- One of two blades on a drone's rotor that turns clockwise seen from above.
- Datum, mm: the blade's pivot, x toward the tip.
- Pivot: a fixed post 3.6 in diameter, 7.1 from the rotor's axis, in a 3.8 high gap between two plates. The blade swings freely there, to fold and to give way.
- The neighbouring rotor's axis is 162 away and has equal blades; they must never meet.
- Speed: 4,800 rpm in hover, 6,160 at most.
- Lift: 0.25 N in hover, 0.41 N at most.
- It hits grass, walls and fingers. It must yield before it breaks.
- An anticlockwise blade fits the same post, so the two must be told apart by eye and touch.
- 240,000 a year, before spares.

Polypropylene bends and recovers where a stiffer plastic would snap, and a light blade costs little to replace. It is moulded in one piece.

A length of 67 mm makes a 148 mm disc, 14 mm clear of its neighbour. The chord falls from 20 mm near the root to 10 mm at the tip, and the pitch from 19° to 15°, since the tip moves faster. The middle thins from 1.5 to 0.9 mm. The edges stay 0.6 mm thick so that the mould fills.

The eye is 7 mm across and 3.5 mm high. It has 0.3 mm of play between the plates and about 0.12 mm round the post, so rotation pulls the blade straight. At full speed about 0.96 g at a radius of 35 mm pulls 0.00096 × 0.035 × 645² = 14 N. Over the 11 mm² beside the bore, that is 1.3 MPa.

One raised pip near the root marks it as clockwise.

The model, in CadQuery:

```python
"""Clockwise blade."""

import cadquery as cq

PIP_R = 1
PIP_H = 0.25
POST_R = 1.8
EYE_R = 3.5
EYE_H = 3.5
BLADE_NECK = [(1.5, 2.9, -2.9, 0.3, -0.2, 0.1, 2.0), (5.7, 3.8, -6.4, 1.3, -1.5, 0.4, 1.8), (9.8, 4.2, -10.5, 1.8, -3.2, 0.7, 1.6), (14, 4.4, -14.6, 1.9, -4.7, 0.9, 1.5)]
BLADE_SPAN = [BLADE_NECK[-1], (31.7, 4.9, -11.2, 1.6, -4.0, 0.7, 1.3), (49.3, 5.4, -7.7, 1.1, -3.1, 0.5, 1.1), (67, 5.8, -4.2, 0.6, -2.1, 0.3, 0.9)]
BLADE_LAND = 0.6


def blade_line(row, lift_edge=0.0, lift_middle=0.0):
    """Leading edge, middle and trailing edge of a section's camber line."""
    x, lead, trail, high, low, camber, _ = row
    return (
        cq.Vector(x, lead, high + lift_edge),
        cq.Vector(x, (lead + trail) / 2, (high + low) / 2 + camber + lift_middle),
        cq.Vector(x, trail, low + lift_edge),
    )


def blade_section(row):
    upper, lower = (blade_line(row, side * BLADE_LAND / 2, side * row[-1] / 2) for side in (1, -1))
    return cq.Wire.assembleEdges([
        cq.Edge.makeSpline(list(upper)),
        cq.Edge.makeLine(upper[2], lower[2]),
        cq.Edge.makeSpline(list(reversed(lower))),
        cq.Edge.makeLine(lower[0], upper[0]),
    ])


def blade_body():
    """About its pivot, pointing along +x, the leading edge toward +y."""
    tip, lead, trail = BLADE_SPAN[-1][:3]
    neck, span = (cq.Solid.makeLoft([blade_section(row) for row in rows]) for rows in (BLADE_NECK, BLADE_SPAN))
    outline = (
        cq.Workplane("XY")
        .polyline([(-5, -30), (tip - 9, trail - 9), (tip - 0.6, trail + 0.3), (tip - 0.1, lead - 0.6), (tip - 9, lead + 3), (-5, 20)])
        .close()
        .extrude(9, both=True)
        .edges(cq.selectors.NearestToPointSelector((tip - 0.6, trail + 0.3, 0)))
        .fillet(2)
        .edges(cq.selectors.NearestToPointSelector((tip - 0.1, lead - 0.6, 0)))
        .fillet(2.5)
    )
    eye = (
        cq.Workplane("XZ")
        .polyline([
            (0, -EYE_H / 2),
            (EYE_R - 0.3, -EYE_H / 2),
            (EYE_R - 0.02, 0.3 - EYE_H / 2),
            (EYE_R, 0),
            (EYE_R - 0.02, EYE_H / 2 - 0.3),
            (EYE_R - 0.3, EYE_H / 2),
            (0, EYE_H / 2),
        ])
        .close()
        .revolve(360, (0, 0, 0), (0, 1, 0))
    )
    bore = cq.Workplane("XY").circle(POST_R + 0.12).extrude(EYE_H / 2, both=True)
    return cq.Workplane(obj=neck).union(cq.Workplane(obj=span)).intersect(outline).union(eye).cut(bore)


top = blade_line(BLADE_NECK[-2], lift_middle=BLADE_NECK[-2][-1] / 2)[1]

# The hand's mark
pip = (
    cq.Workplane("XY")
    .sphere(PIP_R, angle1=25)
    .rotate((0, 0, 0), (0, 0, 1), 90)
    .translate((top.x, -top.y, top.z + PIP_H - PIP_R))
)

result = blade_body().mirror("XZ").union(pip)
```
